A 17 g pouch battery, 46 x 16.5 mm, is strapped under a quadcopter's plastic tray with about 7 N. It must neither slide nor chafe there, and owners change it many times a day. Design what lies between them.

Take the tray's underside as z = 0, with z up into the tray. A seat 12.6 x 24.6 mm with 2.3 mm corners is sunk 0.4 mm into it, leaving 1.1 mm of tray. From 17.3 mm behind the seat's middle and 19.3 mm ahead of it, the tray is thicker and reaches down to z = -0.8, over the battery's ends. Two 3 mm holes go through, 8 mm apart on the long centre line. Above the tray a 9 x 14 mm opening in the frame is 1.5 mm deep, and a film closes its top. The battery's upper face should lie at z = -1.1. The piece must stay on the tray when the battery is off, and be replaceable by hand. Yearly need: 5,000.

Silicone grips the battery's wrap, cushions the pouch and stays soft, so the pad is pressed in it as one piece, 12 x 24 mm and 1.5 thick. It fills the 0.4 mm seat with 0.3 mm to spare all round and stands 1.1 mm proud. The tray's thicker ends take 0.8 mm of that and leave 0.3 mm over the battery. The band's 7 N on 288 mm² is 0.024 MPa, which squeezes the pad by only some 0.02 mm, so at rest the battery touches only rubber above it. A hard landing can still press it against those ends.

Glue would make replacement a chore. Two buttons hold it instead: 3 mm necks that fill the tray's holes, under 4 mm heads that catch 0.5 mm all round on the far side. The heads taper to 2.4 mm at the tip, so they start easily. The film leaves nothing to pull from above: a thumb or a blunt rod presses them through from below, and a tug on the pad brings them out again. They are 1.3 mm high and stay 0.2 mm below the film. The mould parts at the pad's upper face, and the heads, although undercut, strip out because the rubber gives.

The part in build123d (millimetres):

```python
"""Battery pad. Its z = 0 is the lower face, on the battery, 1.1 below the tray's underside; TRAY_TOP, TRAY_UNDER and PACK_TOP count from the top of the frame's plate."""

from build123d import *

PLATE_T = 1.5
TRAY_T = 1.5
TRAY_TOP, TRAY_UNDER = -PLATE_T, -PLATE_T - TRAY_T
PAD = (12, 24, 1.5)
PAD_R = 2
PAD_SEAT = 0.4
BUTTON_PITCH, BUTTON_NECK, BUTTON_HEAD, BUTTON_H = 8, 3, 4, 1.3  # its two buttons snap through the tray, into the plate's lightening hole
PACK_TOP = TRAY_UNDER + PAD_SEAT - PAD[2]


def outline(corners):
    """A face through corners (x, y) or (x, y, radius)."""
    with BuildSketch() as sketch:
        Polygon(*[c[:2] for c in corners], align=None)
        for x, y, radius in (c for c in corners if len(c) == 3):
            fillet(sketch.vertices().sort_by_distance((x, y, 0))[0], radius)
    face = sketch.face()
    return face if face.normal_at().Z > 0 else -face


def turned(profile):
    """A solid of revolution about z through (radius, height) corners."""
    with BuildPart() as part:
        revolve(Plane.XZ * outline(profile), Axis.Z)
    return part.part


with BuildPart() as pad:
    with BuildSketch():
        RectangleRounded(*PAD[:2], PAD_R)
    extrude(amount=PAD[2])
    neck, head, top = BUTTON_NECK / 2, BUTTON_HEAD / 2, TRAY_TOP - PACK_TOP
    with GridLocations(0, BUTTON_PITCH, 1, 2):
        add(turned([(0, 0), (neck, 0), (neck, top), (head, top), (head, top + 0.4), (neck - 0.3, top + BUTTON_H, 0.3), (0, top + BUTTON_H)]))

result = pad.part
```
